Padding between a right forearm and its cuff, worn all day.

- It lines a hard half shell, with round sides of 33 mm inside radius. Their centres lie 38.1 mm inward of the hinge's datum face and close in by 4° toward the wrist. The flat between them is 21 mm wide at 55 mm below the elbow axis, and 10 mm at 135 mm.
- The shell covers the outer half of the arm, from 34 to 170 mm below the elbow axis on its centreline. On the trunk side, strap tape bears directly on the padding.
- A metal band, 2 mm thick with flush screw heads, lies on the shell's inner face and must not be felt.
- The forearm is 58 mm thick.
- The elbow folds to 120°, where the upper arm's padding comes up to the plane that halves the angle, 30° from the forearm's axis.
- It has to open for putting on, and come out for washing. Hook pads stuck to the shell's inner face hold it.
- 100 a year, each fitted to its wearer.

The shell's 33 mm radius and the 58 mm arm leave 4 mm all round. Cloth-faced foam of that thickness fills it, and the 2 mm band presses half way in.

The sleeve goes right round the arm, because the straps would otherwise cut into the skin on the trunk side. It opens there along a straight seam, so it can be laid round the arm, and peeled off the shell's hook pads to wash. The cloth on its outer face must be one that hooks grip.

It reaches past the hard edges: 10 mm toward the elbow and 18 mm toward the wrist, on the centreline. In front it is cut back at 29.5° to the arm, through the elbow axis. At 120° it just clears the other liner, and only foam lies in the crook. The corner there has a 25 mm radius.

The sides are plain cylinders, so the liner is laser-cut from flat sheet and rolled in. A new arm size needs only a new outline.

CAD program (CadQuery, mm):

```python
"""Forearm liner right."""

import math
import cadquery as cq

MOST_FLEXION = 120  # the elbow's greatest fold, in degrees
FORE_Z = -3.5  # the shell's outer face, from the hinge's datum face at z = 0
SHELL_T = 1.6
LINER_T = 4
TAPER = 4
SEAM = 0.5
FORE_CUFF = dict(radius=33, top=FORE_Z, land=14.5, span=(-195, -5))
FORE_LINER_RIMS = (((-60, -182), (0, -188), (60, -166)), ((-60, -36), (0, -24), (60, -70)))
CROOK, CROOK_R = (180 - MOST_FLEXION) / 2 - 0.5, 25  # in front both liners are cut back to this angle from their arm, to clear each other


def sin(a):
    return math.sin(math.radians(a))


def cos(a):
    return math.cos(math.radians(a))


def tan(a):
    return math.tan(math.radians(a))


def polar(r, a):
    return (r * cos(a), r * sin(a))


def land(cuff, y):
    """Half the width of the flat between a cuff's two round wings."""
    return cuff["land"] + y * tan(TAPER)


def middle(cuff):
    return cuff["top"] - SHELL_T - cuff["radius"]


def sleeve(cuff):
    """A tapered oval body that fills the cuff's inner face."""
    y0, y1 = cuff["span"]
    width = 2 * cuff["radius"]
    return (
        cq.Workplane("XZ", origin=(0, y0, middle(cuff)))
        .slot2D(2 * land(cuff, y0) + width, width)
        .workplane(offset=y0 - y1)
        .slot2D(2 * land(cuff, y1) + width, width)
        .loft(ruled=True)
    )


def trim_window(rims, low):
    """The liner's outline seen from outside, as a block from the height low up to z = 0."""
    lower, upper = rims
    plan = cq.Workplane("XY", origin=(0, 0, low))
    way = math.copysign(1, lower[0][1])
    crook = plan.polyline([(0, 0), (200, 0), polar(200, way * (90 - CROOK))]).close().extrude(-low)
    return (
        plan.moveTo(*lower[0])
        .threePointArc(lower[1], lower[2])
        .lineTo(*upper[2])
        .threePointArc(upper[1], upper[0])
        .close()
        .extrude(-low)
        .cut(crook)
        .edges("|Z")
        .edges(">>X[1]")
        .fillet(CROOK_R)
    )


def lining(cuff, window, thickness):
    """A sheet on a shell's inner face, cut square to that face, within a window."""
    outside = sleeve(cuff).faces("not |Y").vals()
    pieces = [piece for face in outside for piece in face.intersect(window.val()).Faces()]
    return cq.Workplane(obj=cq.Face.thicken(cq.Shell.makeShell(pieces), -thickness))


def liner(cuff, rims):
    """A foam sleeve that opens along the inside of the arm; it covers the band and its screws, which press half way into it."""
    y0, y1 = cuff["span"]
    low = 3 * middle(cuff)
    seam = cq.Workplane("XY", origin=(-SEAM / 2, y0, low)).box(
        SEAM, y1 - y0, middle(cuff) - low, centered=False
    )
    return lining(cuff, trim_window(rims, low), LINER_T).cut(seam)


result = liner(FORE_CUFF, FORE_LINER_RIMS)
```
